Cables climb through a hollow bracket behind a robot arm, and its sloping side stays open so that a fitter can lay them in. Design the lid for that side. The opening's rim is flat, 84 mm wide outside and 169.5 mm long between two elbows, where the neighbouring lids begin. From the rim's centre, four M3 threads, 6 mm deep, lie 78.3 mm along and 38.5 mm across. The lid carries no load beyond a knock or a leaning hand, works in dry indoor air, and comes off for service. Volume is 2,000 a year.

With no load to carry, the lid can be a thin shell. I mould it in ABS, coloured through, so it needs no paint.

It is 168.5 mm long, which leaves 0.5 mm at each elbow, and as wide as the rim. The wall is 2.5 mm. A flat plate of that size would drum and show every sink mark, so the top is a shallow barrel: 8 mm high along the middle and 4 mm at the long edges. The sides lean 3° to leave the mould.

At each corner a notch holds the screw on a 3 mm ledge, so tightening presses solid plastic onto the rim and does not bend the crown. An M3x8 then has 5 mm in the thread. Its button head ends about level with the skin.

CAD program (CadQuery, mm):

```python
"""Bracket slope lid."""

import math
import cadquery as cq

CLEAR = {3: 3.4, 4: 4.5, 5: 5.5, 6: 6.6, 8: 9, 10: 11}
BRACKET_RIM = [(52, 668), (-45, 668), (-174, 558), (-182, 326)]  # x and height of the rim's ends and elbows; the slope runs from the second to the third
BRACKET_HALF = (42, 41, 16)
LID_SCREW_Y = 38.5
LID_SCREW_END = 6
LID_GAP = 1
REAR_LID_H, REAR_LID_CROWN = 8, 4  # on the slope and the back
TRAY_WALL, TRAY_DRAFT, TRAY_EDGE, TRAY_CORNER, TRAY_LEDGE = 2.5, 3, 1.5, 5, 3
TRAY_INSIDE = 0.8

SLOPE_L = math.dist(*BRACKET_RIM[1:3])


def corners_of(length, width):
    return [(x * length / 2, y * width / 2) for x, y in ((1, 1), (-1, 1), (-1, -1), (1, -1))]


def lid_holes(length):
    return corners_of(length - LID_GAP - 2 * LID_SCREW_END, 2 * LID_SCREW_Y)


def rounded_rectangle(length, width, radius):
    return cq.Sketch().rect(length, width).vertices().fillet(radius)


def crown_of(height, rise, half):
    """A barrel along x that falls by rise at half from the middle."""
    radius = (half ** 2 + rise ** 2) / (2 * rise)
    return cq.Workplane("YZ", origin=(0, 0, height - radius)).circle(radius).extrude(200, both=True)


def crowned(length, width, corner, height, edge):
    """A drafted block under the crown, rounded along its top edge."""
    return (
        cq.Workplane("XY")
        .placeSketch(rounded_rectangle(length, width, corner))
        .extrude(REAR_LID_H + 1, taper=TRAY_DRAFT)
        .intersect(crown_of(height, REAR_LID_CROWN, BRACKET_HALF[0]))
        .faces(">Z")
        .edges()
        .fillet(edge)
    )


def notches(screws, reach):
    """Outlines of the screw notches, open towards the corners of the lid."""
    centres = [(x + math.copysign(20 - reach, x), y + math.copysign(20 - reach, y)) for x, y in screws]
    return cq.Sketch().push(centres).rect(40, 40).reset().vertices().fillet(reach)


def bracket_lid_bodies(length, size=3):
    """Skin and room of a shallow crowned lid whose screws sit in notches at its corners."""
    screws = lid_holes(length)
    long, wide, corner = length - LID_GAP, 2 * BRACKET_HALF[0], TRAY_CORNER - 1
    reach = size + 0.4

    skin = crowned(long, wide, corner, REAR_LID_H, TRAY_EDGE)
    skin = skin.cut(
        cq.Workplane("XY", origin=(0, 0, TRAY_LEDGE))
        .placeSketch(notches(screws, reach))
        .extrude(REAR_LID_H, taper=-TRAY_DRAFT)
    )
    skin = skin.cut(
        cq.Workplane("XY", origin=(0, 0, -1))
        .pushPoints(screws)
        .circle(CLEAR[size] / 2)
        .extrude(REAR_LID_H + 2)
    )

    room = crowned(
        long - 2 * TRAY_WALL, wide - 2 * TRAY_WALL, corner - TRAY_WALL, REAR_LID_H - TRAY_WALL, TRAY_INSIDE
    )
    above = cq.Plane(origin=(0, 0, REAR_LID_H + 1), xDir=(1, 0, 0), normal=(0, 0, -1))
    room = room.cut(
        cq.Workplane(above)
        .placeSketch(notches(screws, reach + TRAY_WALL))
        .extrude(REAR_LID_H + 2, taper=TRAY_DRAFT)
    )
    return skin, room


skin, room = bracket_lid_bodies(SLOPE_L)
result = skin.cut(room)
```
